A stepper motor turns a platter through a belt round the platter's rim. Its bracket stands on the deck and also serves to tension the belt.

Datum: motor axis on the deck's top face; x away from the platter.
- Motor: 57 mm square, 700 g, shaft down, face at 30 mm height; 38.1 mm pilot, four plain holes for M4 in a 47.14 mm square
- Pulley: 35 mm across its flanges, below the motor; the belt leaves it toward the platter, centred at 14 mm height
- Deck: M6 threads at (53, ±18) mm
- The motor must shift 5 mm along x, then be clamped
- Belt pull 65 N at full torque (1 N m on 15.3 mm)
- Room: 40 mm toward the platter, 70 mm away from it, 64 mm wide
- Room air, ethanol wipes
- 100 a year

The belt needs an open side toward the platter, so the bracket is a Z: a shelf for the motor, one wall behind the pulley, and a foot that points away. The wall's inner face is 34 mm from the motor's axis, 16.5 mm clear of the pulley's flange.

It is laser-cut from 3 mm DC01, bent twice and zinc plated. Belt and motor weight tip it toward the platter, about the screws in the foot: 65 N x 14 mm + 7 N x 53 mm = 1,280 N mm. Beside the slots 46.8 x 3 mm of section is left, with a modulus of 70 mm³, so the stress is 18 MPa, little for this steel.

The shelf's top is 30 mm above the deck. A 38.4 mm hole centres the motor's pilot, and four 4.5 mm holes take its screws. In the foot, two slots 6.6 mm wide let the bracket slide 5 mm to tension the belt; the M6 screws then clamp it. Both screws are reached from above, outside the wall.

The part in CadQuery (millimetres):

```python
"""Motor bracket; z is measured from the bench, so the deck's top face, the brief's datum, is at z = 138."""

import cadquery as cq

CLEAR = {2: 2.4, 2.5: 2.9, 3: 3.4, 4: 4.5, 5: 5.5, 6: 6.6}

PAN_TOP = 126
CHASSIS_T = 12
DECK = PAN_TOP + CHASSIS_T
DRIVE_Z = 168
DRIVE_T = 3
DRIVE_SCREWS = [(53, -18), (53, 18)]
NEMA23 = (57, 47.14, 38.1, 5, None)

# Folded sheet with inside radii of DRIVE_T
bracket = (
    cq.Workplane("XZ")
    .moveTo(-30, DRIVE_Z)
    .lineTo(37 - 2 * DRIVE_T, DRIVE_Z)
    .tangentArcPoint((37, DRIVE_Z - 2 * DRIVE_T), relative=False)
    .lineTo(37, DECK + 2 * DRIVE_T)
    .tangentArcPoint((37 + DRIVE_T, DECK + DRIVE_T), relative=False)
    .lineTo(66, DECK + DRIVE_T)
    .lineTo(66, DECK)
    .lineTo(37 + DRIVE_T, DECK)
    .tangentArcPoint((37 - DRIVE_T, DECK + 2 * DRIVE_T), relative=False)
    .lineTo(37 - DRIVE_T, DRIVE_Z - 2 * DRIVE_T)
    .tangentArcPoint((37 - 2 * DRIVE_T, DRIVE_Z - DRIVE_T), relative=False)
    .lineTo(-30, DRIVE_Z - DRIVE_T)
    .close()
    .extrude(30, both=True)
)

# Motor boss and screws
bracket = (
    bracket.copyWorkplane(cq.Workplane("XY", origin=(0, 0, DRIVE_Z)))
    .hole(NEMA23[2] + 0.3, DRIVE_T)
    .copyWorkplane(cq.Workplane("XY", origin=(0, 0, DRIVE_Z)))
    .rarray(NEMA23[1], NEMA23[1], 2, 2)
    .hole(CLEAR[4], DRIVE_T)
)

slots = (
    cq.Workplane("XY", origin=(0, 0, DECK))
    .pushPoints(DRIVE_SCREWS)
    .slot2D(5 + CLEAR[6], CLEAR[6])  # it slides here to tension the belt
    .extrude(DRIVE_T)
)

result = bracket.cut(slots)
```
